- Seals the joint between a robot's elbow housing and its rear cover against oil mist and dust. There is grease and wiring inside, but no pressure.
- Both faces are flat, 126 × 88 mm outside, with corner radii of 12.
- The housing's rim is 5 mm wide and the cover's 3.8, with bosses at the screws on both.
- Four M4 screws on a rectangle of 108 × 70 mm, centred on the faces.
- The cover is made to sit 0.4 mm off the housing. No metal stop holds it there, only the seal.
- It comes off for service, and the seal must come away in one piece.
- Quantity: 200 a year.

Oil mist rules out plain natural rubber, so I choose NBR. Sheet of 0.5 mm in a 0.4 mm gap is squeezed by a fifth, which closes small unevenness in two milled faces. But that takes much screw force: rubber so thin for its width can hardly bulge, and at 60 Shore A it needs roughly 10 MPa. Over about 1,700 mm² that is 17 kN, or 4.3 kN a screw. The M4 screws are of class 12.9 and could give that, but their heads would then press on the cast aluminium cover with some 240 MPa, which is more than its yield strength. So the screws are tightened evenly to 2 N m, which gives about 2.5 kN each. That squeezes the sheet by some 12% and leaves a gap of about 0.44 mm, which is enough against mist and dust without pressure.

The rim is 5 mm wide, as on the housing. It overlaps the cover's narrower 3.8 mm wall, so a slight shift of the cover doesn't uncover the joint.

The screws stand just inside the rim's corners. Each gets an eye, a 2 mm ring round a 4.5 mm hole, which grows out of the corner. The eyes hold the thin frame in place while the cover goes on, and keep it from being pushed inwards.

At 200 a year a cutting die isn't needed: a laser cuts the frame from sheet, holes included.

CAD program (build123d, mm):

```python
"""Elbow gasket, flat on XY. The faces' centre lies at (13, 59), not at the origin."""

from build123d import *

CLEAR = {3: 3.4, 4: 4.5, 5: 5.5, 6: 6.6, 8: 8.5, 12: 13.5}
GASKET = 0.5
HEAD_NEAR = -50
HEAD_FAR = 76
HEAD_LOW = 15
HEAD_TOP = 103
HEAD_R = 12
HEAD_SCREWS = [(x, z) for x in (HEAD_NEAR + 9, HEAD_FAR - 9) for z in (HEAD_LOW + 9, HEAD_TOP - 9)]


def anticlockwise(points):
    area = sum(a[0] * b[1] - b[0] * a[1] for a, b in zip(points, [*points[1:], points[0]]))
    return list(points) if area > 0 else list(points)[::-1]


def outline(plane, points, radius=0):
    with BuildSketch(plane, mode=Mode.PRIVATE) as sketch:
        Polygon(*anticlockwise(points), align=None)
        if radius:
            fillet(sketch.vertices(), radius)
    return sketch.sketch


def panel(plane, x0, x1, y0, y1, radius):
    return outline(plane, [(x0, y0), (x1, y0), (x1, y1), (x0, y1)], radius)


def gasket(outer, inner, screws, d):
    """A flat seal between two outlines, with an eye at each screw"""
    with BuildPart() as seal:
        with BuildSketch():
            add(outer)
            add(inner, mode=Mode.SUBTRACT)
            with Locations(*screws):
                Circle(d / 2 + 2)
            add(outer, mode=Mode.INTERSECT)
            with Locations(*screws):
                Circle(d / 2, mode=Mode.SUBTRACT)
        extrude(amount=GASKET, dir=(0, 0, 1))
    return seal.part


rim = [panel(Plane.XY, HEAD_NEAR + k, HEAD_FAR - k, HEAD_LOW + k, HEAD_TOP - k, HEAD_R - k) for k in (0, 5)]

result = gasket(*rim, HEAD_SCREWS, CLEAR[4])
```
